This part joins a robot arm to the top of its lift column. Origin: the column axis, at the face under the arm's foot.

Below is a square aluminium tube, 129 mm outside. Its end has M6 threads at (±54, ±54) and (±57.5, ±18), and Ø4 pin holes at (±60.75, 0).

Above stands the foot, Ø190 with a Ø136 hollow. It has four holes for M8 screws on a 170 mm circle, on the x and y axes, and seats for two Ø8 pins on the same circle: a round hole at 120°, and a slot along the radius at 300°. The foot's rim is 20 mm thick. Any arm must fit any column without fitting work.

A cable bracket hangs on a vertical face at x = -100, with M5 screws at y = 30 and 80, 7.5 mm below the origin.

The arm tilts the joint with 270 Nm in normal work and 677 Nm when a brake slips. Indoors, dusty; 600 a year.

The M8 circle lies outside the 129 mm tube, so the plate has to overhang and carry the foot's screws itself. A 200 mm square covers the Ø190 foot and puts its left edge at x = -100, where the bracket bolts straight on.

Thickness is 15 mm. It gives the M8 screws 15 mm of thread, and room for M6 heads sunk 6.5 mm. The corner M6 screws lie under the foot's rim, so their heads can't stand proud. With 677 Nm tipping the foot about its rim, the farthest M8 takes about 2.4 kN, and the farthest of the eight M6 about 1.7 kN, with the arm reaching out along y.

The two Ø8 holes are reamed 8 mm deep, so a 16 mm pin stands half out and locates any foot. The Ø4 holes go right through and are reamed together with the tube.

It is flat with holes from the top and one edge, so it is milled from 6061 plate; a casting would need the same machining.

The part in CadQuery (millimetres):

```python
"""Top plate. z = 0 is its underside, on the tube; the brief's origin, under the foot, lies at z = 15."""

import math
import cadquery as cq


def sin(angle):
    return math.sin(math.radians(angle))


def cos(angle):
    return math.cos(math.radians(angle))


def tan(angle):
    return math.tan(math.radians(angle))


PITCH = {2: 0.4, 3: 0.5, 4: 0.7, 5: 0.8, 6: 1, 8: 1.25, 10: 1.5}
CLEARANCE = {3: 3.4, 4: 4.5, 5: 5.5, 6: 6.6, 8: 9}
COUNTERBORE = {3: 6.5, 4: 8, 5: 9.5, 6: 11}
DRILL_POINT = 140
FOOT_CIRCLE = 170
FOOT_DOWELS = 120
FOOT_DOWEL = 8
INNER = 129
PORTS = {INNER: [(54, 54), (57.5, 18)]}  # screw ports in one quarter
TUBE_DOWEL, DOWEL_RIB = (4, 16), 7.5  # each plate is screwed to its tube, and the two are reamed together through the plate
TOP_PLATE, TOP_THICK, PLATE_CORNER = 200, 15, 8
BRACKET_SCREWS = (30, 80)


def polar(r, angle):
    return r * cos(angle), r * sin(angle)


def circle_of(count, diameter, first=0):
    return [polar(diameter / 2, first + k * 360 / count) for k in range(count)]


def quarters(x, y):
    return [(a * x, b * y) for a, b in ((1, 1), (-1, 1), (-1, -1), (1, -1))]


def ports(size):
    return [at for x, y in PORTS[size] for at in quarters(x, y)]


def dowel_spots(size):
    return circle_of(2, size - DOWEL_RIB)


part = (
    cq.Workplane("XY")
    .rect(TOP_PLATE, TOP_PLATE)
    .extrude(TOP_THICK)
    .edges("|Z")
    .fillet(PLATE_CORNER)
)

# tube screws, tube pins and foot screws
part = (
    part.faces(">Z").workplane(origin=(0, 0, TOP_THICK))
    .pushPoints(ports(INNER))
    .cboreHole(CLEARANCE[6], COUNTERBORE[6], 6.5)
    .faces(">Z").workplane(origin=(0, 0, TOP_THICK))
    .pushPoints(dowel_spots(INNER))
    .hole(TUBE_DOWEL[0])
    .faces(">Z").workplane(origin=(0, 0, TOP_THICK))
    .pushPoints(circle_of(4, FOOT_CIRCLE))
    .hole(8)
)

# foot dowels: reamed 8 deep, with 1 more for the lead and the drill's point
r, end = FOOT_DOWEL / 2, 8 + 1
for x, y in circle_of(2, FOOT_CIRCLE, FOOT_DOWELS):
    dowel = (
        cq.Workplane("XZ", origin=(x, y, TOP_THICK))
        .polyline([(0, 0), (r, 0), (r, -end), (0, -end - r / tan(DRILL_POINT / 2))])
        .close()
        .revolve(360, (0, 0, 0), (0, 1, 0))
    )
    part = part.cut(dowel)

# bracket screws: M5, tapped 13 deep from the side, with the tap drill's lead
r, core, depth = 5 / 2, (5 - PITCH[5]) / 2, 13
end = depth + 2 * PITCH[5]
for y in BRACKET_SCREWS:
    screw = (
        cq.Workplane("XY", origin=(-TOP_PLATE / 2, y, TOP_THICK / 2))
        .polyline([(0, 0), (0, r), (depth, r), (depth, core), (end, core), (end + core / tan(DRILL_POINT / 2), 0)])
        .close()
        .revolve(360, (0, 0, 0), (1, 0, 0))
    )
    part = part.cut(screw)

result = part
```
